The brass fingers of a 32 A socket contact relax when they run hot. Give me something that keeps them pressed on the plug's pin. The four fingers form a sleeve with a groove round the outside: floor diameter 7.1 mm, width 3.3 mm, depth 0.2 mm, centred 3 mm from the mouth. When the pin enters, the floor grows to about 7.4 mm. The sleeve lives in a fixed round passage of 8.3 mm, and nothing may rub there. The part has to go on over the mouth, which is 7.4 mm across, after the contact is finished. Expect 500,000 a year, outdoors, and thousands of plug cycles.

An open ring in the groove presses all four fingers inward and can be sprung on over the mouth. I use hard stainless 301, which keeps its spring at temperatures that soften brass and doesn't rust.

The strip is 0.25 mm thick and 3 mm wide, so it drops into the 3.3 mm groove. Fitted, the ring is 7.6 mm outside, and about 7.9 mm with a pin in, so it stays clear of the 8.3 mm passage.

It wraps 320° and ends in straight legs of 0.4 mm, because the last bit of a strip doesn't take the bend. A gap of about 1.7 mm remains for opening. A pin changes the ring's radius by some 0.16 mm, a strain of 0.14% or about 270 MPa, low for this steel. It is blanked and wrapped in one machine, tighter than it sits, so that it presses from the start.

The part in FreeCAD (millimetres):

```python
"""Contact spring. An open ring, formed tighter than it sits, that keeps the fingers on the pin when the brass is hot or worn."""

import FreeCAD as App
import Part
from FreeCAD import Vector

POWER = dict(sleeve=8, slit=17)
CLOSE_IN = 0.3
SPRING_Z, SPRING_W, SPRING_T, SPRING_SUNK, SPRING_ARC, SPRING_LEG = 3, 3, 0.25, 0.2, 320, 0.4
SPRING_R = POWER["sleeve"] / 2 - SPRING_SUNK - CLOSE_IN * (1 - SPRING_Z / POWER["slit"])

section = Part.Face(Part.makePolygon([
    Vector(SPRING_R, 0, -SPRING_W / 2),
    Vector(SPRING_R, 0, SPRING_W / 2),
    Vector(SPRING_R + SPRING_T, 0, SPRING_W / 2),
    Vector(SPRING_R + SPRING_T, 0, -SPRING_W / 2),
    Vector(SPRING_R, 0, -SPRING_W / 2),
]))
ring = section.revolve(Vector(0, 0, 0), Vector(0, 0, 1), SPRING_ARC)

# a straight leg runs on from each end of the arc
start_leg = Part.makeBox(SPRING_T, SPRING_LEG, SPRING_W, Vector(SPRING_R, -SPRING_LEG, -SPRING_W / 2))
end_leg = Part.makeBox(SPRING_T, SPRING_LEG, SPRING_W, Vector(SPRING_R, 0, -SPRING_W / 2))
end_leg.rotate(Vector(0, 0, 0), Vector(0, 0, 1), SPRING_ARC)

result = ring.multiFuse([start_leg, end_leg]).removeSplitter()
Part.show(result)
```
